- Job: hold the screws of a removable rear panel in a plywood box, at the left and right of the opening.
- It stands on the floor and ends under the deck, 431 mm higher, and is glued to the inside of a 4 mm side wall.
- The panel lies on its rear face. Three M4 x 16 screws come through 3 mm of panel and a 0.8 mm washer, 15 mm from the side wall, at 31, 211 and 391 mm above the floor.
- The threads are bought steel tee nuts: barrel 5.3 mm across and 6.9 long, flange 15 mm across.
- The panel will be opened many times over five years.
- Twenty a year.

Screws that are undone often need metal threads, and a tee nut needs wood deeper than its 6.9 mm barrel. A 9 mm batten gives that. The screw reaches about 12 mm past the panel, so it comes right through the nut.

The batten is 30 mm wide, which puts the screw line, 15 mm from the wall, on its centre and leaves 7.5 mm of wood on each side of the nut's flange. Planed pine of 30 x 9 mm only has to be sawn to 431 mm.

Three 5.5 mm holes go straight through. The nuts are driven in from the inner face, so tightening a screw pulls the flange against the wood and cannot pull the nut out. The 9 mm edge gives a glue line along the full height of the wall.

CAD program (CadQuery, mm):

```python
"""Rear batten, upright along y. Heights count from the floor's underside, 9 mm below the batten's foot."""

import cadquery as cq

BUS_W, BUS_H = 300, 440
WALL = 4
FLOOR_T = 9
BATTEN_W, BATTEN_T = 30, 9
HATCH_SCREW_Z = (40, 220, 400)
INNER_W = BUS_W - 2 * WALL
BATTEN_X, BATTEN_L = (INNER_W - BATTEN_W) / 2, BUS_H - FLOOR_T
HATCH_SCREWS = [(side * BATTEN_X, z) for side in (-1, 1) for z in HATCH_SCREW_Z]
TEE_HOLE = {4: 5.5, 6: 8}


def on_batten(places):
    """The screws on the right side of a wall, in a batten's coordinates."""
    return [(x - BATTEN_X, z) for x, z in places if x > 0]


places = HATCH_SCREWS
diameter = TEE_HOLE[4]

result = (
    cq.Workplane("XY")
    .center(0, FLOOR_T + BATTEN_L / 2)
    .rect(BATTEN_W, BATTEN_L)
    .center(0, -(FLOOR_T + BATTEN_L / 2))
    .pushPoints(on_batten(places))
    .circle(diameter / 2)
    .extrude(BATTEN_T / 2, both=True)
)
```
